This piece hangs one leg of a 0.48 kg walking robot under its torso. Heights are above the hip's roll axis, which runs fore and aft.

- Torso above: a flat seat at 21, 12.8 long, in a saddle 12.4 wide and 0.8 deep. Two keys run fore and aft, 3.3 mm either side of the middle, 2 high, 2.2 wide at the root and 1.2 at the tip. Two 1.6 mm pilots, 8 deep, stand 3.6 before and behind the middle.
- Ears at front and rear: inner faces 36 apart, 12 wide, each with two 2 mm tapping screws at height 18.2, 8 apart, entering 6 mm. Each has a tongue 4.4 wide, 1 high and 1.6 long at 15.4.
- A servo cage turns below and sweeps 14.8.
- On one foot the bar carries 4.7 N and 0.13 N m about the roll axis. At stall, the roll servo loads it with 0.18 N m.
- The leg must hang straight.
- 100 a year.

The roll moment is the hard part, because the torso's two screws stand on the bar's centreline. The bar can only pry against them over half the width of its seat: 0.18 N m / 5.4 mm = 33 N, or 17 N a screw. So each head gets a full 3 mm of material under it, and a screw 10 mm long still enters the torso by 7 mm.

The heads sink 2.6 mm into the lower face, clear of the turning cage. That face is at 15.4, against a sweep of 14.8, and has a channel for the ears' tongues.

Screws alone would let the leg twist by their clearance. Two tapered grooves in the top fit the torso's keys flank to flank. They are 0.2 mm deeper than the keys, so the flanks and not the tips make contact.

The bar is 36 x 12 x 5.6 mm in PETG. It prints lying down, with the channel up, so the layers run along it from ear to ear.

The model, in build123d:

```python
"""Hip bar. The origin is on the hip's roll axis: x points up, and z runs fore and aft."""

import math
from build123d import *

SERVO_W = 12.4
PILOT = 1.6
CLEAR = 2.2
HEAD_ROOM = 4.4
FIT = 0.2
POCKET_W = SERVO_W + 2 * FIT
FORK_W = 44
EAR_T = 4
EAR_W = 12
BAR_L = FORK_W - 2 * EAR_T
ROOT, BAR_T, BAR_R = 21, 5.6, 1.2
BAR_AT, BAR_FACE = ROOT - BAR_T / 2, ROOT - BAR_T
EAR_PITCH = 8
EAR_PILOT_DEEP = 7
EAR_SCREWS = [(BAR_AT, k * EAR_PITCH / 2) for k in (1, -1)]
CHANNEL_W, CHANNEL_DEEP = 5.6, 1.2
FRAME_T = POCKET_W
BEVEL = 0.6
BOSS_FLOOR = 3
HIP_SCREWS = (-3.6, 3.6)
HIP_KEY, HIP_KEY_H, HIP_KEY_AT = (2.2, 1.2), 2, 3.3  # two tapered keys set each leg straight: width at root and tip


def channel_outline(fit=0):
    """The groove along the inner face of a fork's bar."""
    half, floor = CHANNEL_W / 2 - fit, CHANNEL_DEEP - fit
    with BuildSketch() as outline:
        Polygon((BAR_FACE, -half), (BAR_FACE + floor, floor - half), (BAR_FACE + floor, half - floor), (BAR_FACE, half), align=None)
        if fit:
            Rectangle(2 * ROOT, CHANNEL_W - CHANNEL_DEEP, mode=Mode.INTERSECT)
    return outline.sketch


def bar_outline():
    with BuildSketch() as outline:
        with Locations((BAR_AT, 0)):
            Rectangle(BAR_T, EAR_W)
        fillet(vertices().group_by(Axis.X)[0], BAR_R)
        chamfer(vertices().group_by(Axis.X)[-1], BEVEL)
        add(channel_outline(), mode=Mode.SUBTRACT)
    return outline.sketch


def ear_pilots(length=BAR_L):
    """Where the two ears' screws enter the ends of a bar."""
    return [Location((x, y, k * length / 2), (90 - 90 * k, 0, 0)) for x, y in EAR_SCREWS for k in (1, -1)]


def make_shin_bar():
    with BuildPart() as part:
        extrude(bar_outline(), BAR_L / 2, both=True)
        with Locations(*ear_pilots()):
            Hole(PILOT / 2, EAR_PILOT_DEEP)
    return part.part


def hip_keys(deep):
    """The keys under the frame's foot, along a hip bar's back."""
    root, tip = HIP_KEY
    with BuildSketch() as outline:
        with Locations(*[Location((ROOT, k * HIP_KEY_AT), 90) for k in (1, -1)]):
            Trapezoid(root, deep, math.degrees(math.atan2(HIP_KEY_H, (root - tip) / 2)), align=(Align.CENTER, Align.MIN))
    return outline.sketch


with BuildPart() as part:
    add(make_shin_bar())
    extrude(hip_keys(HIP_KEY_H + FIT), FRAME_T / 2 + FIT, both=True, mode=Mode.SUBTRACT)
    with Locations(*[Location((BAR_FACE, 0, z), (0, -90, 0)) for z in HIP_SCREWS]):
        CounterBoreHole(CLEAR / 2, HEAD_ROOM / 2, BAR_T - BOSS_FLOOR)

result = part.part
```
